Dishes stand on this cover, which is the lowest load level of a restaurant robot and the roof over its 30 A power board. Heights are from the floor; x runs to the right, as seen from the front, and y to the rear from the drive axle's middle. A steel plate at 249 mm has M4 threads at x ±138, y -45 and at x ±120, y 112. The body shell below is up to 476 mm wide and reaches back to about y = 265. Its upper edge is at 264 mm, stepping up to 270 behind y = 45 and tucked inward there. A column stands ahead of y = -112; above 302 mm its back reaches to y = -82, and a drip ledge on it, at 312 mm, to y = -67. The tray above leaves room up to 431 mm. The cover carries 10 kg, must lead spilt soup outside, and comes off alone for service. A sealed switch needs an 8.5 × 13.5 mm cut-out near x 205, y -40. Push-in silicone plugs for 11 mm holes, with 15 mm heads, shut the cover's screw wells. We build 3,000 robots a year.

Soup above and a live board below settle most of this part. It is moulded in flame-retardant PC-ABS with 3 mm walls, as a dome whose top is at 302 mm.

A basin of 310 × 240 mm, 3 mm deep, holds the dishes. A 4 mm curb shuts its front and the sides next to it. Two gutters, 24 mm wide at y = 72, run out through the sides. There the cover's edge, at 264.6 mm, hangs outside the shell's 270 mm edge, so liquid runs down over the lap and not into it.

Four screw wells reach down to the steel plate. They hold the cover and also act as legs: 98 N over four is about 25 N each on average. The wells open in the basin's floor, where they are 11.3 mm across, so each must have its silicone plug: without it, soup runs past the screw onto the plate beside the live board. With the plugs out, their screws are reached from above, so the cover comes off without touching its neighbours: it slides 50 mm to the rear, out from under the column's back and ledge, lifts 60 mm, so that its legs clear the shell's edge, and then draws out to the rear under the tray. The switch sits in a pocket that drains outward.

The model, in CadQuery:

```python
"""Deck cover."""

import math
import cadquery as cq

WALL = 3  # large covers
THIN = 2.5  # sides of the basin and gutters, walls of the switch's pocket, floors of the wells
GAP = 0.6  # seams
WELL_D = 13.6
LEAN = 0.03  # draft on both sides of the widest line
MID = -30  # widest line of the base, where its front and rear covers part
SEAM = -112  # where the white front of the column meets its dark back
DECK = [(246, 234, -247, MID, 268, 2.4), (265, 228, -244, MID, 262, 2.4), (280, 218, -200, MID, 252, 2.45), (291, 203, -205, MID, 238, 2.5),
        (299, 188, -230, MID, 222, 2.6), (302, 174, -230, MID, 205, 2.7)]
SHOULDER_Z = 264
SHOULDER_R = 28
DECK_TOP = DECK[-1][0]
BASIN_W, BASIN_Y, BASIN_DEEP = 310, (-70, 170), 3  # lowest load level
GUTTER_Y, GUTTER_W, CURB_H, CURB_T = 72, 24, 4, 2.2  # the basin drains over the lapped seam; a curb shuts its front and sides
KEY_AT = (205, -40, 280)
PLATE_Z, PLATE_T = 243, 6  # deck plate
PLATE_TOP = PLATE_Z + PLATE_T
KEY_CUTOUT = (8.5, 13.5)


def both(points):
    """Each point and its mirror image across the middle."""
    return [(side * x, y) for x, y in points for side in (1, -1)]


DECK_BOLTS = both([(138, -45), (120, 112)])
CLEAR = 4.5  # clearance holes


def curve(rows, key):
    """The row at key, on a smooth curve through the rows that never overshoots them."""
    k = min(max(sum(r[0] <= key for r in rows) - 1, 0), len(rows) - 2)

    def rate(i, j):
        i = min(max(i, 0), len(rows) - 2)
        return (rows[i + 1][j] - rows[i][j]) / (rows[i + 1][0] - rows[i][0])

    def slope(i, j):
        p, q = rate(i - 1, j), rate(i, j)
        return 2 * p * q / (p + q) if p * q > 0 else 0

    a, b = rows[k], rows[k + 1]
    h = b[0] - a[0]
    t = (key - a[0]) / h
    return [(1 + 2 * t) * (1 - t) ** 2 * a[j] + t * t * (3 - 2 * t) * b[j] + h * t * (1 - t) * ((1 - t) * slope(k, j) - t * slope(k + 1, j)) for j in range(1, len(a))]


def by_run(rows):
    """Rows of a dome, keyed by the distance along its profile."""
    runs = [0]
    for a, b in zip(rows, rows[1:]):
        runs.append(runs[-1] + math.hypot(b[0] - a[0], b[1] - a[1]))
    return [(run, *row) for run, row in zip(runs, rows)]


def steps(first, last, count):
    return [first + (last - first) * k / count for k in range(count + 1)]


def oval(half, depth, full, turn, lean=0.0):
    """A point of a superellipse about its centre, turn degrees from the front (-y) toward +x."""
    s, c = math.sin(math.radians(turn)), math.cos(math.radians(turn))
    r = (abs(s) ** full + abs(c) ** full) ** (-1 / full)
    return (half - lean * depth * r * c) * r * s, -depth * r * c


def skin(face, levels, turns, inset=0.0):
    """The solid behind a face, lofted through closed sections that lie inset from it."""
    wires = []
    for s in levels:
        ring = []
        for t in turns[:-1]:
            point = face(s, t)
            if inset:
                normal = (face(s, t + 0.2) - face(s, t - 0.2)).cross(face(s + 0.1, t) - face(s - 0.1, t)).normalized()
                point = point - normal * inset
            ring.append(point)
        if s in (levels[0], levels[-1]):
            z = face(s, 0).z + (inset if s == levels[0] else -inset)
            ring = [cq.Vector(p.x, p.y, z) for p in ring]
        edge = cq.Edge.makeSpline(ring, periodic=True, parameters=list(range(len(turns))))
        wires.append(cq.Wire.assembleEdges([edge]))
    return cq.Workplane(obj=cq.Solid.makeLoft(wires))


def deck_skin(inset):
    """A solid through rows of z, half width, front, widest line, rear and fullness."""
    rows = by_run(DECK)

    def face(run, turn):
        z, half, nose, mid, tail, full = curve(rows, run)
        fore = math.cos(math.radians(turn)) > 0
        x, y = oval(half, mid - nose, full, turn, LEAN) if fore else oval(half, tail - mid, full, turn, -LEAN)
        return cq.Vector(x, mid + y, z)

    return skin(face, steps(0, rows[-1][0], 12), steps(-177, 183, 40), inset)


def rounded(w, h, r):
    return cq.Sketch().rect(w, h).vertices().fillet(r)


def block(w, h, r, origin, length, draft):
    """A rounded rectangle run upward and growing by the draft."""
    grow = length * math.tan(math.radians(draft))
    top = rounded(w + 2 * grow, h + 2 * grow, r + grow).moved(cq.Location((0, 0, length)))
    return cq.Workplane("XY", origin=origin).placeSketch(rounded(w, h, r), top).loft(ruled=True)


def wells(length, inset=0.0):
    """Screw wells from their floors toward the skin: the outside, or with an inset of THIN the bore."""
    r = (WELL_D - 1.6 * inset) / 2
    cone = cq.Solid.makeCone(r, r + length * math.tan(math.radians(1)), length)
    return (
        cq.Workplane("XY", origin=(0, 0, PLATE_TOP + inset))
        .pushPoints(DECK_BOLTS)
        .eachpoint(lambda loc: cone.moved(loc), True)
    )


def basin_outline(grow):
    front, rear = BASIN_Y
    return (
        cq.Sketch()
        .push([(0, (front + rear) / 2)])
        .rect(BASIN_W + 2 * grow, rear - front + 2 * grow)
        .reset()
        .vertices("<Y")
        .fillet(20 + grow)
        .reset()
        .vertices(">Y")
        .fillet(90 + grow)
        .reset()
    )


def deck_hollows(inset):
    """Basin, gutters, screw wells and the switch's pocket, which drains outward: their outsides, or with an inset of THIN their insides."""
    grow = THIN - inset
    floor = DECK_TOP - BASIN_DEEP - grow * WALL / THIN
    height = DECK_TOP + 5 - floor
    gutters = (
        cq.Workplane("XY", origin=(0, GUTTER_Y, floor))
        .rect(BASIN_W + 100, GUTTER_W + 2 * grow)
        .extrude(height)
    )
    basin = (
        cq.Workplane("XY", origin=(0, 0, floor))
        .placeSketch(basin_outline(grow))
        .extrude(height)
        .union(gutters)
    )
    x, y, z = KEY_AT
    pocket = block(29 + 2 * grow, 19 + 2 * grow, 2 + grow, (x + 8, y, z - grow), 24, 2)
    return [basin, wells(56, inset), pocket]


def deck_curb():
    base = cq.Workplane("XY", origin=(0, 0, DECK_TOP - 1))
    outside = base.placeSketch(basin_outline(CURB_T + 1)).extrude(CURB_H + 1, taper=3)
    inside = base.placeSketch(basin_outline(0.6)).extrude(CURB_H + 1, taper=-3)
    end = GUTTER_Y - GUTTER_W / 2 - 2
    front = (
        cq.Workplane("YZ")
        .polyline([(-120, DECK_TOP - 5), (end + 5, DECK_TOP - 5), (end - 10, DECK_TOP + 10), (-120, DECK_TOP + 10)])
        .close()
        .extrude(BASIN_W, both=True)
    )
    return outside.cut(inside).intersect(front)


room = deck_skin(WALL)
for hollow in deck_hollows(0):
    room = room.cut(hollow)

seam_z, seam_r = SHOULDER_Z + GAP, SHOULDER_R - GAP
above_seam = (
    cq.Workplane("YZ")
    .moveTo(SEAM, 320)
    .lineTo(SEAM, seam_z + seam_r)
    .tangentArcPoint((SEAM + seam_r, seam_z), relative=False)
    .lineTo(300, seam_z)
    .lineTo(300, 320)
    .close()
    .extrude(320, both=True)
)
cover = (
    deck_skin(0)
    .intersect(above_seam)
    .union(wells(SHOULDER_Z - PLATE_TOP + 2))  # the wells reach down to the deck plate
    .union(deck_curb())
)
for hollow in deck_hollows(THIN):
    cover = cover.cut(hollow)
cover = (
    cover.cut(room)
    .cut(cq.Workplane("XY", origin=(0, 0, PLATE_TOP)).pushPoints(DECK_BOLTS).circle(CLEAR / 2).extrude(THIN))
    .cut(cq.Workplane("XY", origin=KEY_AT).rect(*KEY_CUTOUT).extrude(-THIN))
)

result = cover
```
